A gear drives each half of a pool cleaner's scrubbing roller and also carries its outer end. It sits on an 8 mm hexagon shaft. Along the axis, with the chassis wall's outer face as zero, a retaining clip ends at 2 mm; the mating idler, with 17 teeth of module 1.5 and 32.25 mm away, has its teeth from 3.5 to 11.5 mm; a ball bearing of 15 mm bore and 24 mm outside lies from 13.8 to 18.8 mm; and a side brush is clamped up against the gear at 18.9 mm. The case leaves a radius of 21.5 mm round the teeth. A jam loads the teeth with 86 N. The roller should turn at 0.65 of the idler's speed, in gritty pool water. The yearly need is 40,000.

The speed asked for gives 17 / 0.65 = 26 teeth, and their tip radius of 21 mm just clears the case. I mould it in acetal, which runs wet without grease. The teeth are 8 mm wide, with rounded roots and extra backlash for grit; 86 N on a form factor of 0.35 gives 86 / (8 × 1.5 × 0.35) = 20 MPa. The hub runs on as a 15 mm journal for the bearing, so gear and bearing share one moulding and stay in line. Its end stands 0.1 mm beyond the bearing: the brush's clamping force runs through the hub to the clip, and the bearing isn't pinched. A ring-shaped recess from the outer side leaves a 3 mm web, which keeps the section even so that the teeth don't sink. The hexagon bore is 8.1 mm and tapers slightly for draft.

The model, in FreeCAD:

```python
"""Roller gear. Its hub carries the roller's ball bearing. z is the distance outward from the cleaner's middle; the chassis wall's outer face is at z = 112"""

import math
import FreeCAD as App
import Part
from FreeCAD import Vector

DRAFT = math.tan(math.radians(1.0))
BIG_M = 1.5
ROLLER_TEETH = 26
ROLLER_BEARING = (15, 24, 5)
ROLLER_BEARING_Y = 125.8
FACE = 8
ROLLER_GEAR_Y = 115.5
HEX = 8
ROLLER_CLIP_Y = 113.3
CLIP = (6, 12, 0.7)


def polar(radius, degrees):
    return radius * math.cos(math.radians(degrees)), radius * math.sin(math.radians(degrees))


def turned(points):
    """A profile (r, z), revolved about z."""
    corners = [Vector(r, 0, z) for r, z in points]
    face = Part.Face(Part.makePolygon(corners + corners[:1]))
    return face.revolve(Vector(0, 0, 0), Vector(0, 0, 1), 360)


def tooth_line(module, teeth, z):
    """Involute teeth, 20 degrees, with fully rounded roots and backlash for grit; the first points along x."""
    pitch = module * teeth / 2
    base, tip, foot, root = pitch * math.cos(math.radians(20)), pitch + module, pitch - 0.9 * module, pitch - 1.3 * module
    start = max(foot, base)
    middle = (2 * start + tip) / 3

    def involute(r):
        return math.tan(math.acos(base / r)) - math.acos(base / r)

    def half(r):
        return math.degrees((math.pi / 2 - 0.15) / teeth + involute(pitch) - involute(max(r, base)))

    def spot(r, side, k):
        return Vector(*polar(r, 360 * k / teeth + side * half(r)), z)

    edges = []
    for k in range(teeth):
        edges.append(Part.Arc(spot(start, -1, k), spot(middle, -1, k), spot(tip, -1, k)).toShape())
        edges.append(Part.LineSegment(spot(tip, -1, k), spot(tip, 1, k)).toShape())
        edges.append(Part.Arc(spot(tip, 1, k), spot(middle, 1, k), spot(start, 1, k)).toShape())
        if start > foot:
            edges.append(Part.LineSegment(spot(start, 1, k), spot(foot, 1, k)).toShape())
        edges.append(Part.Arc(spot(foot, 1, k), spot(root, 0, k + 0.5), spot(foot, -1, k + 1)).toShape())
        if start > foot:
            edges.append(Part.LineSegment(spot(foot, -1, k + 1), spot(start, -1, k + 1)).toShape())
    return Part.Wire(edges)


def spur(module, teeth, start, end):
    """A ring of teeth."""
    return Part.Face(tooth_line(module, teeth, start)).extrude(Vector(0, 0, end - start))


def ring(inner, outer, start, end, draft=0.0):
    """A tube between two radii, whose wall thins by draft toward its end."""
    lean = draft * abs(end - start)
    return turned([(inner, start), (outer, start), (outer - lean, end), (inner + lean, end)])


def hexagon(flats, z):
    corners = [Vector(*polar(flats / math.sqrt(3), 60 * k), z) for k in range(6)]
    return Part.makePolygon(corners + corners[:1])


BRUSH_FOOT = ROLLER_BEARING_Y + ROLLER_BEARING[2] + 0.1

start, seat, end = ROLLER_CLIP_Y + CLIP[2], ROLLER_BEARING[0] / 2, BRUSH_FOOT

gear = spur(BIG_M, ROLLER_TEETH, ROLLER_GEAR_Y, ROLLER_GEAR_Y + FACE)
gear = gear.cut(ring(8.3, 15, ROLLER_GEAR_Y + FACE + 0.1, ROLLER_GEAR_Y + 3, draft=DRAFT))

hub = turned([
    (0, start),
    (8.3, start),
    (8.4, ROLLER_GEAR_Y + 1),
    (8.25, ROLLER_BEARING_Y),
    (seat, ROLLER_BEARING_Y),
    (seat - 0.05, end - 0.4),
    (seat - 0.45, end),
    (0, end),
])
gear = gear.fuse(hub).removeSplitter()

# Hexagonal bore, widening toward both ends
flats = HEX + 0.1
bore = Part.makeLoft([
    hexagon(flats + 2 * 0.03, start - 1),
    hexagon(flats, ROLLER_GEAR_Y),
    hexagon(flats + 2 * 0.17, end + 1),
], True, True)
gear = gear.cut(bore)

result = gear
Part.show(result)
```
